- Job: the middle section of a servo's case, round the motor and above the circuit board. 1,500 a year, in rain and mud.
- Datum: centre of the lower joint, z up, y along the length. The upper joint is at z 22.5.
- Sections above and below are 65 x 30, corners R2. The lower one has an eight-sided room 26.4 x 61.4 with an 0.8 mm O-ring at its rim. The upper one enters with a spigot 26.32 x 61.32, 1.6 deep, also with such a ring.
- Four M2.5 screws pass at (±11.6, ±29.1) and clamp the stack.
- Motor: 24 across, axis at y -11.2, z -3.5 to 23.5, hung from above. Its rear end needs steadying.
- Board: top face at z -4, held by two M2 x 5 screws from below at (±9.2, 17.5); board 1.2 thick.
- Passing through the floor: a turning stem, 7.6 across, at y 17.5; a thermistor at y 1.7; a capacitor within x ±11.5, y 3 to 14.

The part is a tube with a partial floor. It is milled from 6061-T6 in two set-ups and anodised; aluminium also carries the motor's heat outwards.

The room is 26.4 mm wide, which leaves 1.8 mm walls and keeps the seal inside the screws. Below, a spigot with 0.08 mm of play locates the lower section and holds its O-ring. Above, a rebate 0.6 mm deep squeezes the other 0.8 mm ring by a quarter.

The floor has a 24.2 mm bore that steadies the motor with 0.1 mm a side. One opening with R1.6 corners joins the capacitor's bay to a 12.4 mm channel for thermistor and stem.

Two posts, 4.6 mm across, reach down 4 mm to the board. Their drilled holes run 6.2 mm deep, past the joint, so the floor is left thicker there, up to z 3.5. The holes stay blind, with about 1 mm above the drill point.

CAD program (FreeCAD, mm):

```python
"""Middle case."""

import FreeCAD as App
import Part
from FreeCAD import Vector
from math import radians, sin, tan


class Thread:
    def __init__(self, d, pitch, core, clear):
        self.d, self.pitch, self.core, self.clear = d, pitch, core, clear


class Gear:
    def __init__(self, module, teeth, shift, width):
        self.module, self.teeth, self.shift, self.width = module, teeth, shift, width


CASE_L = 65
CASE_W = 30
CORNER_R = 2
LEAD_IN = 0.3  # chamfer of the spigot and of the motor's bore
MIDDLE_H = 22.5
OUTPUT_Y = 17.5
ROOM_W, ROOM_R = 26.4, 5.2  # eight-sided room, here and in the lower section
SPIGOT_H, SPIGOT_PLAY, SPIGOT_INSIDE = 1.6, 0.08, 24.2
REBATE_W = 1
REBATE_H = 0.6
POCKET_R = 1.6  # inside corners of milled pockets
SCREW_X = 11.6
SCREW_Y = 29.1
CASE_SCREWS = [(i * SCREW_X, j * SCREW_Y) for j in (-1, 1) for i in (-1, 1)]
M2 = Thread(2, 0.4, 1.6, 2.2)
M2_5 = Thread(2.5, 0.45, 2.05, 2.7)
SHIFT = 0.4
MOTOR_PINION, WHEEL_1 = Gear(0.3, 12, SHIFT, 2.5), Gear(0.3, 70, -SHIFT, 1.5)
PINION_3, OUTPUT_WHEEL = Gear(0.8, 10, SHIFT, 10.9), Gear(0.8, 31, -SHIFT, 7)


def centres(pinion, wheel):
    return pinion.module * (pinion.teeth + wheel.teeth) / 2


MIDDLE_Y = OUTPUT_Y - centres(PINION_3, OUTPUT_WHEEL)
MOTOR_Y = MIDDLE_Y - centres(MOTOR_PINION, WHEEL_1)
CRADLE_H, LEDGE_H = 1, 3.5
BAY_Y0, BAY_Y1, CHANNEL_W, CHANNEL_Y = 1.6, 14.6, 12.4, 28.8
POST_X, POST_D, POST_H, POST_THREAD, POST_DRILL = 9.2, 4.6, 4, 4.8, 6.2
POSTS = [(i * POST_X, OUTPUT_Y) for i in (-1, 1)]


def rounded(points, r):
    """A flat face at z = 0 with the given corners, all rounded to radius r."""
    corners = [Vector(x, y, 0) for x, y in points]
    arcs = []
    for i, p in enumerate(corners):
        u = (corners[i - 1] - p).normalize()
        v = (corners[(i + 1) % len(corners)] - p).normalize()
        half = u.getAngle(v) / 2
        t = r / tan(half)
        middle = p + (u + v).normalize() * (r / sin(half) - r)
        arcs.append((p + u * t, middle, p + v * t))
    edges = []
    for i, (start, middle, end) in enumerate(arcs):
        edges.append(Part.Arc(start, middle, end).toShape())
        edges.append(Part.LineSegment(end, arcs[(i + 1) % len(arcs)][0]).toShape())
    return Part.Face(Part.Wire(edges))


def prism(plan, z, height):
    return plan.translated(Vector(0, 0, z)).extrude(Vector(0, 0, height))


def edges_at(part, z):
    """The edges that lie flat at height z."""
    return [e for e in part.Edges if abs(e.CenterOfMass.z - z) < 1e-4]


def case_plan():
    x, y = CASE_W / 2, CASE_L / 2
    return rounded([(-x, -y), (x, -y), (x, y), (-x, y)], CORNER_R)


def octagon(width):
    """Outline of rooms, spigots and seals: it passes inside the case screws, and its far end is centred on the turning stem."""
    w = width / 2
    a = w * tan(radians(22.5))
    right = [(a, -OUTPUT_Y - w), (w, -OUTPUT_Y - a), (w, OUTPUT_Y + a), (a, OUTPUT_Y + w)]
    left = [(-x, y) for x, y in reversed(right)]
    return rounded(right + left, ROOM_R + (width - ROOM_W) / 2)


def drilled(d, depth, point=140):
    """A blind hole from z = 0 up, with its drill point."""
    tip = Part.makeCone(d / 2, 0, d / 2 / tan(radians(point / 2)), Vector(0, 0, depth))
    return Part.makeCylinder(d / 2, depth).fuse(tip)


def tapped(thread, depth, drill_depth):
    return drilled(thread.core, drill_depth).fuse(Part.makeCylinder(thread.d / 2, depth)).removeSplitter()


def bay_plan():
    """Opening through the floor: a bay for the capacitor, and a channel for the thermistor and the turning stem."""
    b, c = SPIGOT_INSIDE / 2, CHANNEL_W / 2
    right = [(c, MOTOR_Y), (c, BAY_Y0), (b, BAY_Y0), (b, BAY_Y1), (c, BAY_Y1), (c, CHANNEL_Y)]
    left = [(-x, y) for x, y in reversed(right)]
    return rounded(right + left, POCKET_R)


def cradle_plan():
    """The low part of the middle case's floor, round the motor."""
    w = ROOM_W / 2
    a = w * tan(radians(22.5))
    right = [(a, -OUTPUT_Y - w), (w, -OUTPUT_Y - a), (w, BAY_Y1)]
    left = [(-x, y) for x, y in reversed(right)]
    return rounded(right + left, ROOM_R)


def through(d, x, y):
    """A cylinder right through the case."""
    return Part.makeCylinder(d / 2, MIDDLE_H + 2 * POST_H, Vector(x, y, -POST_H))


case = prism(case_plan(), 0, MIDDLE_H)
spigot = prism(octagon(ROOM_W - SPIGOT_PLAY), -SPIGOT_H, SPIGOT_H)
spigot = spigot.makeChamfer(LEAD_IN, edges_at(spigot, -SPIGOT_H))
case = case.fuse(spigot).removeSplitter()
case = case.cut(prism(octagon(ROOM_W), LEDGE_H, MIDDLE_H))
case = case.cut(prism(cradle_plan(), CRADLE_H, LEDGE_H))
case = case.cut(prism(octagon(ROOM_W + 2 * REBATE_W), MIDDLE_H - REBATE_H, REBATE_H))

# motor's bore and its chamfer
case = case.cut(through(SPIGOT_INSIDE, 0, MOTOR_Y))
bore_r = SPIGOT_INSIDE / 2
case = case.cut(Part.makeCone(bore_r, bore_r + LEAD_IN, LEAD_IN, Vector(0, MOTOR_Y, CRADLE_H - LEAD_IN)))

case = case.cut(prism(bay_plan(), -LEDGE_H, 2 * LEDGE_H))
for x, y in CASE_SCREWS:
    case = case.cut(through(M2_5.clear, x, y))
for x, y in POSTS:
    case = case.fuse(Part.makeCylinder(POST_D / 2, POST_H, Vector(x, y, -POST_H)))
case = case.removeSplitter()
for x, y in POSTS:
    case = case.cut(tapped(M2, POST_THREAD, POST_DRILL).translated(Vector(x, y, -POST_H)))

result = case.removeSplitter()
Part.show(result)
```
